The starboard half of a helicopter's body cover keeps weather off engine, tank and electronics, and lets cooling air through.

Datum: mast axis and ground; y aft, z up, in mm.

- It meets its port twin on the centre plane, from the nose at y = −490 to a tail fairing at y = 372.
- The fuel tank inside reaches 134 from the centre plane.
- Screw posts with 10 mm grommets: (y, z) = (−70, 545), (70, 545), (−40, 432.5).
- Six straps join the halves, four on the ridge and two on the keel, each with an M3 screw 8.5 from the seam. One more M3 screw, at (y, z) = (362, 558), holds the rear edge to the rim of the front former, a ring on the tail boom.
- Openings: mast, 90 across; radiators, y = −447 to −294, 85 to the side; 24 mm legs' notches at y = −192 and 150; a belly hatch; a coolant filler, 20 across, at y = −195, 78 out.
- Hot air leaves through the belly. The flanks must let in fresh air in forward flight; some rain may come with it.
- 40 a year, removable by hand tools.

One large, light, curved skin at 40 a year suits sheet forming: a single-sided form is enough, and a router cuts the openings afterwards. ASA stands sun and rain, and 1.5 mm keeps it light while the creased shape stiffens it.

Splitting the body at the centre plane settles the draw. Every surface has draft toward the side, so the half lifts straight off its form. The widest part stands 140 mm out, which clears the tank.

The five side vents follow the same rule. Each is a ramp that sinks 7 to 13 mm into the flank and ends in a steep wall, with sloping top and bottom so that it releases. The slots are routed in those walls, which face forward and so catch the air. The edge stops 0.15 mm short of the centre plane, so two painted halves don't bind.

A shallow dimple with a flat floor surrounds the lowest post screw, where the flank slopes too much for a grommet to seat. The coolant filler's hole is the only feature the port half lacks.

The model, in FreeCAD:

```python
"""Starboard shell."""

import math

import FreeCAD as App
import Part
from FreeCAD import Vector

X = Vector(1, 0, 0)
Z = Vector(0, 0, 1)
RAIL_Z = 425
RAIL_H = 15
FAIRING_SCREW_Z = 558
FAIRING_HOLE = 4


def hole(d, depth, way, point):
    """A drill from a point along way."""
    return Part.makeCylinder(d / 2, depth, point, way)


def rounding(before, corner, after, radius):
    """The arc that rounds a corner."""
    u, v = (before - corner).normalize(), (after - corner).normalize()
    half = u.getAngle(v) / 2
    reach = radius / math.tan(half)
    middle = (u + v).normalize() * (radius / math.sin(half) - radius)
    return Part.Arc(corner + u * reach, corner + middle, corner + v * reach)


def plate(points, radius):
    """An outline with rounded corners."""
    arcs = [rounding(a, b, c, radius) for a, b, c in zip(points[-1:] + points[:-1], points, points[1:] + points[:1])]
    edges = []
    for arc, following in zip(arcs, arcs[1:] + arcs[:1]):
        edges += [arc.toShape(), Part.makeLine(arc.EndPoint, following.StartPoint)]
    return Part.Face(Part.Wire(edges))


def both(half):
    """An outline from its half on +x."""
    return [*half, *((-x, y) for x, y in half[::-1] if x)]


SKIN = 1.5
SEAM = 0.15  # each half ends this far from the centre plane
NOSE_Y, NOSE_Z, NOSE_RAKE, END_R = -491, 515, 24, 9
JOINT_Y, TAIL_END = 372, 1442
BODY_ROWS = [
    (-505, 510, 16, 40, 92, 505, 2, 104, 490, 476, 96, 462),
    (-447, 543, 16, 40, 91, 538, 5, 108, 515, 484, 96, 464),
    (-410, 562, 16, 40, 91, 557, 6, 113, 530, 490, 97, 464),
    (-378, 580, 16, 40, 91, 575, 6, 118, 543, 484, 97, 434),
    (-342, 600, 16, 40, 92, 595, 6, 123, 558, 478, 99, 402),
    (-294, 626, 16, 40, 92, 620, 7, 129, 578, 476, 106, 395),
    (-230, 656, 20, 44, 92, 641, 7, 135, 597, 476, 113, 391),
    (-170, 680, 25, 50, 92, 656, 7, 138, 610, 476, 117, 388),
    (-110, 699, 33, 56, 90, 667, 2, 140, 618, 476, 119, 385),
    (-40, 711, 43, 63, 88, 674, 1, 140, 622, 476, 119, 385),
    (30, 716, 45, 65, 86, 676, 1, 140, 620, 478, 118, 388),
    (96, 718, 40, 60, 82, 672, 1, 139, 610, 482, 114, 394),
    (144, 689, 32, 50, 74, 655, 1, 133, 602, 488, 109, 402),
    (200, 685, 30, 46, 66, 648, 1, 123, 598, 500, 103, 412),
    (258, 684, 28, 43, 59, 646, 1, 107, 596, 515, 92, 423),
    (326, 682, 24, 38, 50, 644, 1, 84, 596, 530, 66, 457),
    (370, 651, 18, 31, 44, 639, 1, 72, 596, 540, 52, 475),
    (400, 644, 15, 27, 39, 634, 1, 66, 595, 546, 46, 483),
    (480, 636, 12, 22, 32, 628, 1, 54, 592, 554, 35, 501),
    (600, 625, 10, 18, 27, 618, 1, 44, 588, 559, 28, 519),
    (645, 622, 10, 17, 26, 615, 1, 42, 587, 560, 27, 523),
    (690, 619, 10, 17, 34, 611, 1, 42, 600, 561, 26, 526),
    (750, 615, 9, 16, 23, 609, 1, 38, 584, 562, 24, 530),
    (950, 604, 8, 14, 21, 599, 1, 35, 580, 562, 22, 535),
    (1150, 596, 8, 14, 21, 592, 1, 33, 578, 561, 21, 536),
    (1270, 595, 8, 14, 21, 591, 1, 32, 578, 560, 22, 536),
    (1370, 599, 8, 14, 21, 595, 1, 32, 581, 556, 25, 537),
    (1465, 597, 8, 14, 21, 593, 1, 28, 581, 558, 24, 543),
]
CORNER_EASE = (12, 12, 5, 5, 45, 50, 16)
VENTS = [(-345, -270, 446, 534, 13, 8), (-232, -205, 434, 510, 10, 4), (-156, -130, 424, 478, 10, 2), (176, 200, 452, 534, 7, 10), (226, 248, 488, 552, 7, 8)]
VENT_FLANK, VENT_BLEND = 1.2, 1.5  # how steeply a vent's top and bottom rise, and how softly they start
SCOOP_AT, SCOOP_R, SCOOP_TOP = (158, 4, 613), 38, (84, 690)  # shoulder scoop: a cone about an upright axis
VENT_SLOT_W = (13, 10, 10, 12, 12)
LEG_NOTCHES, NOTCH_W = [(-192, 410), (150, 420)], 24
WINDOW_X, WINDOW_Y = 85, (-447, -294)
MAST_HOLE_R = 45
BELLY_OPENING = [(80, -422), (82, -345), (98, -230), (102, 30), (90, 170), (66, 240), (40, 275)]  # half of it
POST_Y = 70
POST_Z = 545
GROMMET_HOLE = 10
DIMPLE_AT, DIMPLE_D = (126, -40, RAIL_Z + RAIL_H / 2), 17  # the flat floor of the dimple round the lower shell screw
GROMMETS_AT = [(POST_Y, POST_Z), (-POST_Y, POST_Z), DIMPLE_AT[1:]]
RIDGE_LATCH_Y = (-470, -274, -66)
LATCH_SCREW_X = 8.5
REAR_LATCH_Y = 127
KEEL_LATCH_Y = (-462, 310)
RIM_SCREW_Y = 362
FILLER_AT, FILLER_HOLE = (-78, -195), 20


def row_at(y):
    """The half section at y, on curves through the rows that never overshoot them."""
    k = min(max(sum(r[0] <= y for r in BODY_ROWS) - 1, 0), len(BODY_ROWS) - 2)
    rate = lambda i: [(v - u) / (BODY_ROWS[i + 1][0] - BODY_ROWS[i][0]) for u, v in zip(BODY_ROWS[i], BODY_ROWS[i + 1])]
    slope = lambda i: [2 * p * q / (p + q) if p * q > 0 else 0 for p, q in zip(rate(max(i - 1, 0)), rate(min(i, len(BODY_ROWS) - 2)))]
    a, b = BODY_ROWS[k : k + 2]
    h = b[0] - a[0]
    t = (y - a[0]) / h
    return [(1 + 2 * t) * (1 - t) ** 2 * u + t * (1 - t) ** 2 * h * p + t * t * (3 - 2 * t) * v + t * t * (t - 1) * h * q for u, v, p, q in zip(a, b, slope(k), slope(k + 1))]


def poles_at(y):
    """Poles of the half section's spline from the ridge down to the keel; every side has draft toward +x."""
    _, top, ridge, foot, deck_x, deck, step, wide, shoulder, waist, hem_x, hem = row_at(y)
    crown = min(3, (top - deck) / 4)
    xz = [(0, top), (ridge, top - crown), (foot, deck + 1.7 * crown), (deck_x, deck), (deck_x + 4, deck - step - 1), (wide - 1, 0.7 * shoulder + 0.3 * deck), (wide, waist), (hem_x, hem), (0, hem - 0.05 * hem_x)]
    edge = END_R - math.sqrt(END_R**2 - max(END_R - 0.6 - min(y - NOSE_Y, TAIL_END - y), 0) ** 2)  # nose and tail are rounded off
    middle = (top + hem) / 2
    c = [Vector(x * (1 - edge / wide), 0, middle + (z - middle) * (1 - edge / (top - middle))) for x, z in xz]
    toward = lambda p, q, ease: p + (q - p) * min(ease / (q - p).Length, 0.4)
    poles = [c[0] - (c[1] - c[0]) * (6 / c[1].x)]
    for before, corner, after, ease in zip(c, c[1:], c[2:], CORNER_EASE):
        poles += [toward(corner, before, ease), corner, toward(corner, after, ease)]
    return poles + [c[-1] - (c[-2] - c[-1]) * (6 / c[-2].x)]


def raked(p, y):
    """Puts a pole at y; toward the ends the sections lean as the nose and tail faces do."""
    nose, tail = ((1 + math.cos(math.pi * min(max(d, 0) / 100, 1))) / 2 for d in (y - NOSE_Y, TAIL_END - y))
    return Vector(p.x, y + nose * ((NOSE_Z - p.z) * math.tan(math.radians(NOSE_RAKE)) + 0.05 * p.x) - tail * 0.08 * p.x, p.z)


def half_section(y, wall):
    """The poles at y, moved in by wall square to the surface."""
    poles, before, after = poles_at(y), poles_at(y - 0.3), poles_at(y + 0.3)
    out = []
    for k, p in enumerate(poles):
        near = poles[max(k - 1, 0) : k + 2]
        ways = [(b - a).normalize() for a, b in zip(near, near[1:])]
        along = sum(ways, Vector()).normalize()
        inward = Vector(along.z, 0, -along.x)
        normal = (raked(p + along, y) - raked(p, y)).cross(raked(after[k], y + 0.3) - raked(before[k], y - 0.3)).normalize()
        q = p + inward * (wall / abs(normal.dot(raked(p + inward, y) - raked(p, y))) / along.dot(ways[0]))
        out.append(raked(Vector(q.x if 0 < k < len(poles) - 1 else -6 - wall, 0, q.z), y))
    return out


def spline(poles, degree):
    """An edge on evenly spaced knots that starts and ends at its end poles."""
    spans = len(poles) - degree
    curve = Part.BSplineCurve()
    curve.buildFromPolesMultsKnots(poles, [degree + 1] + [1] * (spans - 1) + [degree + 1], [float(k) for k in range(spans + 1)], False, degree)
    return curve.toShape()


def loft(wires):
    return Part.makeLoft(wires, True, False, False, 8)


def half_body(stations, wall):
    wires = []
    for y in stations:
        poles = half_section(y, wall)
        wires.append(Part.Wire([spline(poles, 3), Part.makeLine(poles[-1], poles[0])]))
    return loft(wires)


def stations(end, far, wall, step):
    """Places for sections: close together round the rounded end, then at even steps."""
    way = math.copysign(1, far - end)
    near = [wall + d for d in (0, 0.8, 2, 3.8, 6.2, 9.5, 14, 20, 28)]
    count = round((abs(far - end) - near[-1]) / step)
    return [end + way * d for d in near + [near[-1] + (abs(far - end) - near[-1]) * (k + 1) / count for k in range(count)]]


OUTLINES = {}


def outline_at(y):
    """The half section as points (x, z) from the ridge down."""
    if y not in OUTLINES:
        curve = [complex(p.x, p.z) for p in poles_at(y)]
        for _ in range(4):
            curve = [p for a, b, c in zip(curve, curve[1:], curve[2:]) for p in ((a + b * 6 + c) / 8, (b + c) / 2)]
        OUTLINES[y] = [(p.real, p.imag) for p in curve]
    return OUTLINES[y]


def on_seam(y, keel=False):
    """A place across the ridge or the keel, as high as the skin under a latch's screws, and the way square to it."""
    def skin(v):
        a, b = poles_at(v)[:-3:-1] if keel else poles_at(v)[:2]
        p = raked(a + (b - a) * ((LATCH_SCREW_X - a.x) / (b.x - a.x)), v)
        return Vector(0, p.y, p.z)

    return skin(y), (X.cross(skin(y + 4) - skin(y - 4)) * (-1 if keel else 1)).normalize()


def side_x(y, z):
    """Half width of the skin at a place on its side."""
    outline = outline_at(y)
    return next(xa + (xb - xa) * (za - z) / (za - zb) for (xa, za), (xb, zb) in zip(outline, outline[1:]) if za >= z > zb)


def vent_recess(start, slot, z0, z1, depth, lean, wall):
    """A ramp that sinks into the side and ends at a steep wall, which the slot opens."""
    run = (depth + 7) / VENT_FLANK + 2
    count = round((z1 - z0 + 2 * run) / 2.5)
    levels = [z0 + 4 - run + (z1 - z0 - 8 + 2 * run) * k / count for k in range(count + 1)]
    foot, ramp = slot - depth / 2 - 1, depth / (slot - depth / 2 - start)
    line = [(start - 3 / ramp, 3), (start, 0), (foot - 5, 5 * ramp - depth), (foot, -depth), (foot + 3, 3 - depth), (foot + depth, 0), (foot + depth + 5, 5)]
    wires = []
    for z in levels:
        above, below = (math.exp(past / VENT_BLEND) for past in (z - z1 + 3, z0 + 3 - z))
        rise, flank = VENT_FLANK * VENT_BLEND * math.log(1 + above + below), VENT_FLANK * (above - below) / (1 + above + below)
        shift = lean * (0.5 - (z - z0) / (z1 - z0))
        poles = []
        for k, (y, out) in enumerate(line):
            (ya, xa), (yb, xb) = line[max(k - 1, 0)], line[min(k + 1, len(line) - 1)]
            taper, tilt = (side_x(y + 2, z) - side_x(y - 2, z)) / 4, side_x(y, z + 0.5) - side_x(y, z - 0.5)
            x = side_x(y, z) + taper * shift
            poles.append(Vector(x + out + rise - wall * math.hypot(1, (xb - xa) / (yb - ya) + taper, tilt + flank), y + shift, z))
        outside = [poles[-1], Vector(175, poles[-1].y, z), Vector(175, poles[0].y, z), poles[0]]
        wires.append(Part.Wire([spline(poles, 2), *(Part.makeLine(p, q) for p, q in zip(outside, outside[1:]))]))
    return loft(wires)


def shoulder_scoop(wall):
    x, y, z = SCOOP_AT
    corner = Vector(SCOOP_R, 0, z)
    down = (Vector(0, 0, z - 12) - corner).normalize()
    up = (Vector(SCOOP_TOP[0], 0, SCOOP_TOP[1]) - corner).normalize()
    corner = corner - (down + up) * (wall / down.cross(up).Length)
    top = SCOOP_TOP[1] + wall
    low = corner - down * (corner.x / down.x)
    rim = corner + up * ((top - corner.z) / up.z)
    arc = rounding(low, corner, rim, 9 + wall)
    side = Part.Wire([
        Part.makeLine(low, arc.StartPoint),
        arc.toShape(),
        Part.makeLine(arc.EndPoint, rim),
        Part.makeLine(rim, Vector(0, 0, top)),
        Part.makeLine(Vector(0, 0, top), low),
    ])
    return Part.Face(side).revolve(Vector(0, 0, 0), Z, 360).translated(Vector(x, y, 0))


def dimple(wall):
    x, y, z = DIMPLE_AT
    r = DIMPLE_D / 2 + wall * math.tan(math.pi / 8)
    return Part.makeCone(r, r + 12, 12, Vector(x - wall, y, z), X)


def body_form(wall):
    """The port half of the body as one solid, wall inside the skin."""
    form = half_body(stations(NOSE_Y, JOINT_Y + 12 + wall, wall, 11), wall)
    for recess in (shoulder_scoop(wall), dimple(wall), *(vent_recess(*v, wall) for v in VENTS)):
        form = max(form.cut(recess).Solids, key=lambda s: s.Volume)
    return form


def block(x, y, z, radius):
    """A box between limits, with its upright edges rounded."""
    corners = [Vector(x[0], y[0], z[0]), Vector(x[1], y[0], z[0]), Vector(x[1], y[1], z[0]), Vector(x[0], y[1], z[0])]
    return plate(corners, radius).extrude(Z * (z[1] - z[0]))


def vent_slots():
    """Outlines (y, z) of the slots in the vents' rear walls."""
    return [[(slot + s * width / 2 - 0.5 + e * lean * (0.5 - 4 / (z1 - z0)), z) for s, e, z in ((-1, 1, z0 + 4), (1, 1, z0 + 4), (1, -1, z1 - 4), (-1, -1, z1 - 4))] for (_, slot, z0, z1, _, lean), width in zip(VENTS, VENT_SLOT_W)]


def leg_notches():
    return [[(y - NOTCH_W / 2, 370), (y + NOTCH_W / 2, 370), (y + NOTCH_W / 2, z + NOTCH_W / 2), (y - NOTCH_W / 2, z + NOTCH_W / 2)] for y, z in LEG_NOTCHES]


LATCHES = [on_seam(y) for y in (*RIDGE_LATCH_Y, REAR_LATCH_Y)] + [on_seam(y, keel=True) for y in KEEL_LATCH_Y]


def fairing_screw(y):
    """Where the skin is screwed to a former at y, and the way square to it"""
    z = FAIRING_SCREW_Z
    out = Vector(4, side_x(y - 2, z) - side_x(y + 2, z), side_x(y, z - 2) - side_x(y, z + 2))
    return Vector(side_x(y, z), y, z), out.normalize()


def shell_holes():
    """Places of a half's small screws: one in each latch, one in the front former's rim."""
    return [(p + X * LATCH_SCREW_X, out) for p, out in LATCHES] + [fairing_screw(RIM_SCREW_Y)]


def make_port_shell():
    keep = Part.makeBox(200 - SEAM, JOINT_Y - SEAM - (NOSE_Y - 10), 500, Vector(SEAM, NOSE_Y - 10, 300))
    shell = body_form(0).common(keep).cut(body_form(SKIN))
    tools = []
    for slot in vent_slots():
        tools.append(plate([Vector(80, y, z) for y, z in slot], 3.5).extrude(X * 70))
    for notch in leg_notches():
        tools.append(plate([Vector(84, y, z) for y, z in notch], 11).extrude(X * 60))
    for y, z in GROMMETS_AT:
        tools.append(hole(GROMMET_HOLE, 30, -X, Vector(150, y, z)))
    tools.append(block((-WINDOW_X, WINDOW_X), WINDOW_Y, (520, 650), 4))
    tools.append(hole(2 * MAST_HOLE_R, 60, -Z, Vector(0, 0, 740)))
    for point, out in shell_holes():
        tools.append(hole(FAIRING_HOLE, 6, -out, point + out * 2))
    tools.append(plate([Vector(x, y, 370) for x, y in both(BELLY_OPENING)], 12).extrude(Z * 100))
    for tool in tools:
        shell = shell.cut(tool)
    return shell


shell = make_port_shell().mirror(Vector(0, 0, 0), X)
shell = shell.cut(hole(FILLER_HOLE, 40, Z, Vector(*FILLER_AT, 635)))

result = shell
Part.show(result)
```
